Customers want somewhere on the moving carriage of a robot track to mount gripper valves, up to 10 kg, on at least 450 x 300 mm of flat surface. Small parts must not roll off onto the track.

The surface rests on two steel bars, 50 mm wide, with M5 threads along their middles, 240 mm apart across the track and 200 mm along it. Take the middle of these four threads, at the bars' top, as datum. Along the track, a cable bracket stands 176 mm away on one side and an oil pump 182 mm away on the other; both rise above the bars. Cables and their clamp reach up to 2 mm below the bars' top. Across the track there is room enough.

It is dry and dusty, and the surface gets swept. We need 60 a year.

I fold a shallow pan from one laser-cut blank of 1.9 mm DC01. It measures 524 x 340 mm, which leaves about 520 x 336 inside. Along the track it reaches 170 mm from the datum, 6 mm short of the cable bracket.

The rim is 35 mm high on all four sides. It keeps loose parts in and stiffens the floor where it overhangs the bars by 117 mm. All folds go upward, so nothing hangs into the cables below.

The corners are closed but for a slit. If each wall stopped about 7 mm short, clear of its neighbour's bend, the gap between the walls' ends would be 7 mm wide, and the bends would narrow it only in the lowest 4 mm, to 1.4 mm at the floor, so washers and small nuts could roll out on edge. So the walls and their bends run on to a mitre at each corner, which leaves 0.5 mm open between the bends and 0.7 mm between the walls. No corner needs welding, and the sweepings are vacuumed up. The last two folds take a punch short enough to stand between the first two walls. The walls' upper ends are rounded to 4 mm for the hands. Four 5.5 mm holes take the screws, and the pan is powder-coated. It has no holes for the valves: these are drilled to suit them, with the pan taken off its bars because of the cables below, and no valve screw may come through above the cables or their clamp.

CAD program (CadQuery, mm):

```python
"""Pan. A shallow tray with mitred corners, raised over one end of the carriage."""

import cadquery as cq

T2 = 1.9
BEND_R = {T2: 4}
CLEAR = {4: 4.5, 5: 5.5, 6: 6.6, 8: 9, 10: 11, 12: 13.5}
PAN_W = 524
PAN_L = 340
PAN_H = 35
CORNER_GAP = 0.5  # the slit between the bends
POST_X = 120
PAN_HOLES = 200


def fold(w, length):
    """The floor with one pair of walls, whose bends are mitred to meet the other pair's."""
    corner, mitre = T2 + BEND_R[T2] + 1, CORNER_GAP / 2 ** 0.5
    x, y, beyond = w / 2 - corner, length / 2 - corner - mitre, 2 * corner  # the slit starts just inside the bends
    run = 2 * (length / 2 - T2 - CORNER_GAP)  # the walls' inner edges almost meet
    inside = (
        cq.Workplane("XY", origin=(0, 0, T2))
        .box(w - 2 * T2, run, PAN_H, centered=(True, True, False))
        .edges("|Y and <Z")
        .fillet(BEND_R[T2])
    )
    part = (
        cq.Workplane("XY")
        .box(w, run, PAN_H, centered=(True, True, False))
        .edges("|Y and <Z")
        .fillet(BEND_R[T2] + T2)
        .cut(inside)
        .edges("|X and >Z")
        .fillet(4)
    )
    for end in (-1, 1):
        part = part.cut(
            cq.Workplane("XY")
            .polyline([(-x, end * y), (x, end * y), (x + beyond, end * (y + beyond)), (-x - beyond, end * (y + beyond))])
            .close()
            .extrude(2 * PAN_H, both=True)
        )
    return part


result = (
    cq.Workplane("XY")
    .add(fold(PAN_W, PAN_L).val())
    .union(fold(PAN_L, PAN_W).rotate((0, 0, 0), (0, 0, 1), 90))
    .rarray(2 * POST_X, PAN_HOLES, 2, 2)
    .circle(CLEAR[5] / 2)
    .cutThruAll()
)
```
